- Carries the glass disc of an optical encoder on a motor shaft.
- Datum: the hub's front face, which rests on a shim of 14 × 8 mm.
- Shaft end: 7.98 mm, ending 8.5 mm from the datum, with a flat 0.5 mm deep over its last 5.5 mm.
- Disc: 39 mm outside, 18 mm bore, 1 mm thick. Its front face lies 1.2 mm from the datum. It goes on from the rear once the hub is locked, is nudged by up to 0.15 mm to run true, then glued.
- A fixed board, its top level with the datum, comes within 11.9 mm of the axis; another lies 9.5 mm from the datum.
- Up to 4,500 rpm and 44,000 rad/s²; 110 °C.
- Needed: 20,000 a year.

The disc can be nudged sideways but not tilted, so its seat must be square to the bore. Both are turned in one chucking, from 6061 bar.

A 22 mm flange clears the fixed board by 0.9 mm and gives the glass a seat 2 mm wide. A 17.7 mm spigot leaves the 0.15 mm each way for centring. It stands 1.5 mm above the seat, just through the disc. Behind it the hub drops to 15 mm, and the disc passes over everything from the rear.

One M3 set screw on the shaft's flat is enough. At full acceleration disc and hub need about 0.03 N m, or 8 N at the shaft's surface. The screw sits 5.7 mm from the datum, 2 mm clear of the glass, with 3.5 mm of wall for its thread. At 8.5 mm long the hub ends flush with the shaft.

The part in CadQuery (millimetres):

```python
"""Disc hub. The disc lies on the flange's rear face, so that it goes on after the hub is locked; the set screw lies along -x."""

import cadquery as cq

BASE_T = 2.5
SENSOR = (5, 5, 0.9)
SENSOR_GAP = 0.3
DETECTOR = (19.6, 11.8, 1)
DISC = (39, 18, 1)  # its chrome lines face the sensor
DISC_AT = BASE_T + DETECTOR[2] + SENSOR[2] + SENSOR_GAP
DISC_PLAY = 0.3  # on the hub's spigot, for centring the track
DISC_HUB_AT = 3.5
DISC_HUB = (15, 8.5, 8)  # diameter, length, bore
DISC_FLANGE = 22
DISC_SPIGOT = 1.5
DISC_SCREW_AT = 5.7
HUB_EDGE = 0.3


def section(points):
    """A half section (radius, height) to revolve about z."""
    return cq.Workplane("XZ").polyline(points).close()


(outside, length, bore), seat, spigot, c = DISC_HUB, DISC_AT - DISC_HUB_AT, (DISC[1] - DISC_PLAY) / 2, HUB_EDGE
hub = section([(bore / 2 + c, 0), (DISC_FLANGE / 2, 0), (DISC_FLANGE / 2, seat), (spigot, seat), (spigot, seat + DISC_SPIGOT - c),
               (spigot - c, seat + DISC_SPIGOT), (outside / 2, seat + DISC_SPIGOT), (outside / 2, length - c), (outside / 2 - c, length),
               (bore / 2, length), (bore / 2, c)]).revolve(360, (0, 0), (0, 1))
screw = cq.Workplane("YZ", origin=(0, 0, DISC_SCREW_AT)).circle(3 / 2).extrude(-outside)

result = hub.cut(screw)
```
